At the lower end of each clamp jaw a finger reaches down and holds a swinging pad. Two per clamp, 240 a year.

Zero is the underside of the jaw's frame, a 60 mm square crossbar to which the finger is welded at mid-length. The pad turns on a level pivot 102 mm below. Its boss, a round steel sleeve of 42 mm diameter and 62 mm length, goes through the finger from side to side. The pad's two lugs straddle the finger, 66 mm apart.

A bought spring plunger stands the empty pad upright. It has an M16 x 1.5 thread over its full 75 mm and a locknut, and must point at the pad from the finger's inner face, 32 mm below the pivot.

The pad pushes outward with up to 5.2 kN. A separate plate closes the lower end.

The pad's push bends the finger most at its root: 5.2 kN x 102 mm = 530 N m. A 60 x 60 x 5 mm square tube in S355 carries that at 530,000 / 16,800 = 32 MPa. Its width matches the crossbar for welding, and leaves 3 mm to each of the pad's lugs.

The tube is sawn to 157 mm on its axis, which is 55 mm past the pivot, so the plunger's hole has tube all round it. The upper end is square, and the lower end is cut at 20 degrees.

A hole of 42.2 mm goes through both side walls at 102 mm for the boss, which is welded in and ties the walls together. The plunger's thread is cut through the inner wall only, 134 mm down. That wall gives just 5 mm of thread, over three turns, so the plunger relies on its locknut too. I tap it after welding, to keep the thread clean.

The model, in FreeCAD:

```python
"""Jaw finger: x runs down from the underside of the jaw's frame, and the inner face is on -y."""

import math

import FreeCAD as App
import Part
from FreeCAD import Vector

JAW_TUBE = (60, 60, 5)
JAW_TOP = 40
JAW_L = 400
PAD_AT = 542
FINGER_OVER = 55
FINGER_BEVEL = 20
JAW_BOSS_D = 42
PLUNGER_AT = 32
PLUNGER_THREAD = (16, 1.5)


def rounded_bar(w, h, r, x, length):
    """A bar along x from x, centred on the axis, with its long edges rounded."""
    bar = Part.makeBox(length, w, h, Vector(x, -w / 2, -h / 2))
    return bar.makeFillet(r, [e for e in bar.Edges if e.BoundBox.XLength > length / 2])


def box_section(tube, x, length):
    """EN 10219 hollow section: outside corners of twice the wall."""
    w, h, wall = tube
    outside = rounded_bar(w, h, 2 * wall, x, length)
    inside = rounded_bar(w - 2 * wall, h - 2 * wall, wall, x, length)
    return outside.cut(inside)


def mitred_tube(tube, length, start, end):
    """A box tube along x from 0 to length on its axis; each end leans by its angle in the x-y plane."""
    reach = tube[0]
    lean = [reach * math.tan(math.radians(a)) for a in (start, end)]
    outline = Part.makePolygon([
        Vector(-lean[0], -reach, -reach),
        Vector(length - lean[1], -reach, -reach),
        Vector(length + lean[1], reach, -reach),
        Vector(lean[0], reach, -reach),
        Vector(-lean[0], -reach, -reach),
    ])
    envelope = Part.Face(outline).extrude(Vector(0, 0, 2 * reach))
    return box_section(tube, -reach, length + 2 * reach).common(envelope)


FINGER_PIN = PAD_AT - JAW_TOP - JAW_L

part = mitred_tube(JAW_TUBE, FINGER_PIN + FINGER_OVER, 0, -FINGER_BEVEL)
pin_hole = Part.makeCylinder(JAW_BOSS_D / 2 + 0.1, 2 * JAW_TUBE[1], Vector(FINGER_PIN, 0, -JAW_TUBE[1]))
plunger_hole = Part.makeCylinder(
    PLUNGER_THREAD[0] / 2,
    2 * JAW_TUBE[2],
    Vector(FINGER_PIN + PLUNGER_AT, -JAW_TUBE[0] / 2, 0),
    Vector(0, 1, 0),
)

result = part.cut(pin_hole).cut(plunger_hole).removeSplitter()
Part.show(result)
```
